Two pins, so 60 a year, carry the lid of a pressure chamber. Each passes through 12 mm bores in a fork, 50 mm wide over its cheeks, with a 20.4 mm slot. In the slot swings a 20 mm wide arm with a bronze bush. The worst load comes when someone pushes the open lid against its stop: 2.2 kN across the pin, from the arm. Chamber pressure doesn't reach it, as the bush has play. A water joint stands 36 mm from the fork's middle on one side. The pin must come out for service with simple tools, and works in room air.

A plain pin held by a clip at each end can be drawn out away from the water joint, once the clip beside the joint is off. I turn it from 303 stainless, which machines well and won't rust.

Its diameter is 11.95 mm, so it slides into the 12 mm bores by hand. The 2.2 kN bends it with about 14 N m between the cheeks, or 83 MPa, well below yield. A 10 mm pin would see 141 MPa.

The grooves for the size 9 clips are 1.15 mm wide, with a 9 mm root, and start 0.1 mm outside the cheeks. The pin is 58 mm long. Each end thus stands 29 mm from the middle and clears the water joint by 7 mm. Small chamfers help it into the bores.

CAD program (CadQuery, mm):

```python
"""Hinge pin."""

import cadquery as cq

LEAD_IN = 0.8
HINGE_PIN = 12
HINGE_BLOCK_W = 50
HINGE_CLIP = (9, 1.15)

PIN_D, PIN_GROOVE, PIN_END = HINGE_PIN - 0.05, HINGE_BLOCK_W / 2 + 0.1, HINGE_BLOCK_W / 2 + 4

root, wide = HINGE_CLIP
pin = (
    cq.Workplane("XY")
    .circle(PIN_D / 2)
    .extrude(PIN_END, both=True)
    .faces("|Z")
    .edges()
    .chamfer(LEAD_IN)
)
for z in (-PIN_GROOVE - wide, PIN_GROOVE):
    ring = (
        cq.Workplane("XY", origin=(0, 0, z))
        .circle(HINGE_PIN)
        .circle(root / 2)
        .extrude(wide)
    )
    pin = pin.cut(ring)

result = pin
```
